- The smaller gear of a sliding pair that chooses between two speed ranges in a drilling machine. It also carries the larger gear.
- Slides 36 mm along a shaft with six splines, 21 x 25 x 5 mm, and drives it. The flanks of the splines centre it; between them the shaft stays clear of the 21 mm bore.
- Meshes with a 50-tooth gear, module 2, 16 mm wide, at a centre distance of 80 mm.
- The larger gear has 60 teeth and is 18 mm wide, with a 44 mm bore and a keyway for a key 8 x 7 x 16 mm. It lies directly against the smaller one.
- Up to 116 N m passes from the larger gear to the shaft; up to about 2,900 rpm.
- Shifted at standstill, in oil.
- 300 a year.

The centre distance fixes 30 teeth: (50 + 30) x 2 / 2 = 80 mm. If both gears were one piece, the hob for these teeth would run into the 60-tooth gear beside them. So I hob the small one with an open seat next to it, and shrink the large one on afterwards.

The hub is 36 mm long, 18 mm for each gear. Its seat is 44.04 mm, a shrink of 0.04 mm, with the key as a second hold. The keyseat lies between two splines of the bore, where about 6 mm of wall remains at its thinnest; over a spline it would be 5.5 mm.

The teeth are bevelled at both ends, but only the free end slides into mesh; the larger gear covers the other. They take knocks at the free end, so the steel is 20MnCr5, case-hardened over a tough core, and ground in the bore and on the seat. The bore is ground only to set the seat true; on the shaft the hub runs on the flanks of the splines.

The part in FreeCAD (millimetres):

```python
"""Range cluster hub."""

import FreeCAD as App
import Part
from FreeCAD import Vector
from math import acos, asin, atan2, cos, degrees, pi, radians, sin, tan

UP = Vector(0, 0, 1)


def polar(r, angle):
    return Vector(r * cos(radians(angle)), r * sin(radians(angle)), 0)


def arc(start, middle, end):
    return Part.Arc(start, middle, end).toShape()


SHRINK = 0.04
PRESSURE_ANGLE, BACKLASH, HOB_R = 20, 0.05, 0.25  # in modules: the backlash off each tooth, and the radius at the hob's tip
KEY = {5: (5, 3, 2.3), 6: (6, 3.5, 2.8), 8: (7, 4, 3.3), 14: (9, 5.5, 3.8)}  # DIN 6885: height, depth in shaft and hub
SHAFT_SPLINE = (21, 25, 5)
SPEED_MODULE = 2
RANGE_PAIRS = ((50, 30), (20, 60))
RANGE_W = 18
RANGE_KEY = (44, 8, 16, 1.5 * RANGE_W)  # shaft, width, length, z
KEY_TURN = 30  # a keyseat lies between two splines of the bore


def keyseat(key, turn=0):
    """A round-ended slot along z, from its floor outward."""
    shaft, width, length, z = key
    height, depth = KEY[width][:2]
    x, y, straight = shaft / 2 - depth, width / 2, (length - width) / 2
    a, b = Vector(x, -y, z - straight), Vector(x, y, z - straight)
    c, d = Vector(x, y, z + straight), Vector(x, -y, z + straight)
    outline = Part.Wire([
        arc(a, Vector(x, 0, z - length / 2), b),
        Part.LineSegment(b, c).toShape(),
        arc(c, Vector(x, 0, z + length / 2), d),
        Part.LineSegment(d, a).toShape(),
    ])
    return Part.Face(outline).extrude(Vector(height, 0, 0)).rotated(Vector(), UP, turn)


def splined_bore(size, z0, z1):
    root, tip, width = size
    at_root, at_tip = degrees(asin(width / root)), degrees(asin(width / tip))
    edges = []
    for k in range(6):
        middle = 60 * k
        a, b = polar(root / 2, middle - at_root), polar(tip / 2, middle - at_tip)
        c, d = polar(tip / 2, middle + at_tip), polar(root / 2, middle + at_root)
        edges += [
            Part.LineSegment(a, b).toShape(),
            arc(b, polar(tip / 2, middle), c),
            Part.LineSegment(c, d).toShape(),
            arc(d, polar(root / 2, middle + 30), polar(root / 2, middle + 60 - at_root)),
        ]
    bore = Part.Face(Part.Wire(edges)).extrude(Vector(0, 0, z1 - z0))
    return bore.translated(Vector(0, 0, z0))


def gear_face(module, count):
    """Involute teeth, 2.25 modules deep with rounded roots, the first on +x."""
    pitch, step = module * count / 2, 360 / count
    base, root, tip = pitch * cos(radians(PRESSURE_ANGLE)), pitch - 1.25 * module, pitch + module
    root_r = module * (HOB_R + 4 / count)  # the fewer the teeth, the rounder the hob leaves their roots

    def half(r):
        angle, nominal = acos(min(base / r, 1)), radians(PRESSURE_ANGLE)
        return degrees((pi / 2 - BACKLASH) / count + tan(nominal) - nominal - tan(angle) + angle)

    foot, middle, top = (polar(r, half(r)) for r in (root, (2 * root + tip) / 3, tip))
    flank = arc(foot, middle, top).Curve
    centre, flank_r = flank.Center, flank.Radius

    # The root's rounding touches the root circle and the flank from outside
    reach, off = root + root_r, centre.Length
    root_angle = degrees(atan2(centre.y, centre.x)
                         + acos((off**2 + reach**2 - (flank_r + root_r)**2) / (2 * off * reach)))
    round_centre = polar(reach, root_angle)
    low = polar(root, root_angle)
    high = centre + (round_centre - centre) * (flank_r / (flank_r + root_r))
    inward = (low - round_centre) + (high - round_centre)
    between = round_centre + inward * (root_r / inward.Length)

    # Counterclockwise, from one root to the next
    a, b, c, d, e = (Vector(p.x, -p.y, 0) for p in (low, between, high, middle, top))
    tooth = [
        arc(a, b, c),
        arc(c, d, e),
        arc(e, polar(tip, 0), top),
        arc(top, middle, high),
        arc(high, between, low),
        arc(low, polar(root, step / 2), polar(root, step - root_angle)),
    ]
    return Part.Face(Part.Wire([edge.rotated(Vector(), UP, k * step) for k in range(count) for edge in tooth]))


def sliding_teeth(module, count, z0, z1):
    """Their ends are bevelled, to slide into mesh."""
    inner, outer = module * (count - 2), module * (count + 6)
    teeth = gear_face(module, count).extrude(Vector(0, 0, z1 - z0)).translated(Vector(0, 0, z0))
    profile = [(0, z0), (inner, z0), (outer, z0 + module), (outer, z1 - module), (inner, z1), (0, z1), (0, z0)]
    outline = Part.makePolygon([Vector(d / 2, 0, z) for d, z in profile])
    bevels = Part.Face(outline).revolve(Vector(), UP, 360)
    return teeth.common(bevels.rotated(Vector(), UP, 180 / count))  # its seam lies between two teeth


module = SPEED_MODULE
count = RANGE_PAIRS[0][1]
width = RANGE_W
rings = 1
key = RANGE_KEY

length = width * (1 + rings)
boss = Part.makeCylinder((key[0] + SHRINK) / 2, length - width, Vector(0, 0, width))
boss = boss.makeChamfer(0.5, [e for e in boss.Edges if abs(e.CenterOfMass.z - length) < 0.005])

part = sliding_teeth(module, count, 0, width).fuse(boss).removeSplitter()
part = part.cut(splined_bore(SHAFT_SPLINE, 0, length))
part = part.cut(keyseat(key, KEY_TURN))

result = part.removeSplitter()
Part.show(result)
```
